Please design the sheet for a brushless motor's stator core. A stack is 19 mm long and takes 38 sheets, so we need 11,400 a year.

From the motor's axis: the stack is bonded into a sleeve of 100.05 mm bore, and the banded rotor inside is 64.8 mm across with ten poles. It turns at 3,000 rpm, so the field alternates at 250 Hz. There are twelve coils, one to a tooth. Each needs 4.5 mm beside its tooth, insulation included, and 8.5 mm along it.

Six M4 screws pass through the stack at radius 46.5, at 30, 90, 120, 210, 270 and 300 degrees. Two 4 mm guide pins pass at the same radius, at 0 and 180, and clock it. The teeth may be placed to suit. Rated torque is 2 N m, and the winding may run hot.

Solid steel would heat up from eddy currents at 250 Hz, so the core is 0.5 mm M400-50A sheet. At 11,400 a year a progressive die makes sense: it pierces holes and slots, then the bore, and blanks the outside.

The bore is 66 mm, which leaves 0.6 mm to the rotor. The teeth are 9 mm wide, with shoes that close each slot to a 3 mm mouth and keep the coil in. Between the shoe at 34.5 and the floor at 43 mm lie the 8.5 mm that the coil needs.

A yoke carries half a tooth's flux, so 4.5 mm would do; it has 5.5 at the slot's middle. I centre teeth at 0 degrees and every 30, which puts every hole behind a tooth, where the yoke is deepest. The thinnest web there is 1.25 mm, or 2.5 sheet thicknesses, which a punch can manage. Slot corners have 0.4 mm radii for the same reason.

The flux has its tightest way beside an M4 hole: 3.6 mm from the hole to the slot's corner, for half a tooth's flux. That is 0.9 mm short of the 4.5, so the steel there carries 1.25 times the tooth's flux density and saturates first. The neck is short, but it costs some torque per ampere. Before the die is ordered, a laser-cut stack must show on the bench that the motor holds 2 N m without overheating.

The part in FreeCAD (millimetres):

```python
"""Stator lamination."""

import math

import FreeCAD as App
import Part
from FreeCAD import Vector

M4_CLEAR = 4.5
TIE_R = 46.5
TIE_SCREWS = [90, 270]
MOTOR_SCREWS = [30 + 90 * k for k in range(4)]
GUIDE_PINS = [0, 180]
GUIDE_CLEAR = 4.2
STATOR_D = 100
STATOR_BORE = 66
SHEET_T = 0.5
SLOTS, TOOTH_W, SHOE_R, YOKE_R, SLOT_MOUTH, SLOT_ROUND = 12, 9, 34.5, 43, 3, 0.4
STACK_HOLES = [(M4_CLEAR, TIE_SCREWS + MOTOR_SCREWS), (GUIDE_CLEAR, GUIDE_PINS)]


def polar(r, angle):
    return r * math.cos(math.radians(angle)), r * math.sin(math.radians(angle))


def spots(r, angles, z):
    """Places for holes in the face at height z."""
    return [Vector(*polar(r, a), z) for a in angles]


def slot_outline():
    """One stator slot about +x, from its mouth round to its mouth: (x, y)."""
    half = math.radians(180 / SLOTS)
    beside_tooth = lambda r: (r * math.cos(half) + TOOTH_W / 2 * math.sin(half), r * math.sin(half) - TOOTH_W / 2 * math.cos(half))
    side = [
        (STATOR_BORE / 2 - 1, SLOT_MOUTH / 2),
        ((SHOE_R - SLOT_MOUTH / 2 * math.sin(half)) / math.cos(half), SLOT_MOUTH / 2),
        beside_tooth(SHOE_R),
        beside_tooth(YOKE_R),
    ]
    return [(x, -y) for x, y in side] + [(YOKE_R / math.cos(half), 0)] + side[::-1]


axis = Vector(0, 0, 1)

corners = [Vector(x, y, 0) for x, y in slot_outline()]
slot = Part.Face(Part.makePolygon(corners + corners[:1])).extrude(axis * SHEET_T)
slot = slot.makeFillet(
    SLOT_ROUND,
    [e for e in slot.Edges if e.BoundBox.ZLength > SHEET_T / 2 and e.CenterOfMass.x > STATOR_BORE / 2],
)

# The bore's seam is turned into a slot mouth, so that every tooth tip stays one face
bore = Part.makeCylinder(STATOR_BORE / 2, SHEET_T).rotated(Vector(0, 0, 0), axis, 180 / SLOTS)
sheet = Part.makeCylinder(STATOR_D / 2, SHEET_T).cut(bore)

cuts = [slot.rotated(Vector(0, 0, 0), axis, (k + 0.5) * 360 / SLOTS) for k in range(SLOTS)]
for d, angles in STACK_HOLES:
    cuts += [Part.makeCylinder(d / 2, SHEET_T, p) for p in spots(TIE_R, angles, 0)]

result = sheet.cut(cuts)
Part.show(result)
```
